A robot gripper carries its valves on a frame under a two-part cover, which slides on from both ends and meets at the neck. This piece closes the top of the +x half against carton dust.

Requirements, in mm from the neck's axis:
- It fits inside a skirt of 1.52 sheet, aluminium 5052, which runs round three sides: inside faces at x 360 and y ±286, corner radius 22.5.
- The neck is Ø62. A collar Ø80 on it supports the cover from below.
- An air tube and an M12 cable plug, each up to 16 across, rise at (0, −82) and (0, +82).
- A release button Ø5 at (266.5, 212), 7 below the underside, must be reached with a finger.
- The other half of the cover begins at x −0.6.
- Dry indoor use; 20 a year.

Because the cover slides on sideways, everything that passes through its top must lie on the seam. The straight edge therefore runs at x = 0.6 mm and cuts through the neck opening and both line openings, leaving a half circle of each.

The neck opening is 66 mm across: 2 mm clear of the neck, and 7 mm of overlap on the collar all round. The line openings are 30 mm and the finger hole is 25 mm. The button lies 9 mm below the lid's outer face, and a large fingertip is about 20 mm wide: a 16 mm hole would be 4 mm too narrow for it, and this one leaves it 2.5 mm all round.

The piece is a flat blank, laser-cut from 2.28 mm sheet. I choose 5052-H32 because it is welded to a skirt of the same alloy. The outline is 0.05 mm smaller than the skirt on each side, which leaves a tight joint for the weld. That is less than the tolerance of the laser cut and of the skirt's bends, so the lid won't always drop in by itself. The skirt's two ends are free at the seam: they are sprung apart to let it in, then clamped to its edge for welding. That gives no room at the closed end, where the two bends fix the skirt's width: a lid that is tight there is filed at its side edges until it goes in. Both are powder coated together afterwards. No bends or loose fasteners are needed.

The part in OpenSCAD (millimetres):

```openscad
// Shroud lid.

$fn = 96;

function row(count, pitch, middle = 0) =
    [for (k = [0 : count - 1]) middle + (k - (count - 1) / 2) * pitch];

CARRIAGE_STROKE = 320;
FRAME_L = 720;
FRAME_W = 572;
FRAME_R = 22.5;
LID_T = 2.28;
SEAM = 1.2;
LID_PLAY = 0.05;
NECK_HOLE = 66;  // openings in the lids' seam
INLET_HOLE = 30;
INLET_Y = 82;
FINGER_HOLE = 25;  // this half has one finger hole
CARRIAGE_X = 162;
LUG_X = -8.5;
LUG_Y = 145;
LUG_W = 30;
DRIVE_T = 10;
DRIVE_FLOAT = 2;
RODLESS_L = 570;
RODLESS_W = 52;
RODLESS_CAP = 24;
TABLE_T = 14;
RODLESS_X = CARRIAGE_X + LUG_X - CARRIAGE_STROKE / 2;
RODLESS_Y = LUG_Y + LUG_W / 2 + DRIVE_FLOAT + DRIVE_T + TABLE_T + RODLESS_W / 2;
RODLESS_PORTS_X = row(2, RODLESS_L - RODLESS_CAP);
fingers = [[RODLESS_X + RODLESS_PORTS_X[1], RODLESS_Y]];

module rounded_rectangle(l, w, r) {
    offset(r = r)
        square([l - 2 * r, w - 2 * r], center = true);
}

module holes(d, points) {
    for (point = points)
        translate(point)
            circle(d = d);
}

module half() {
    linear_extrude(height = LID_T)
        difference() {
            intersection() {
                rounded_rectangle(FRAME_L - 2 * LID_PLAY, FRAME_W - 2 * LID_PLAY, FRAME_R - LID_PLAY);
                translate([SEAM / 2, -FRAME_W / 2])
                    square([FRAME_L / 2, FRAME_W]);
            }
            circle(d = NECK_HOLE);
            holes(INLET_HOLE, [[0, -INLET_Y], [0, INLET_Y]]);
            holes(FINGER_HOLE, fingers);
        }
}

half();
```
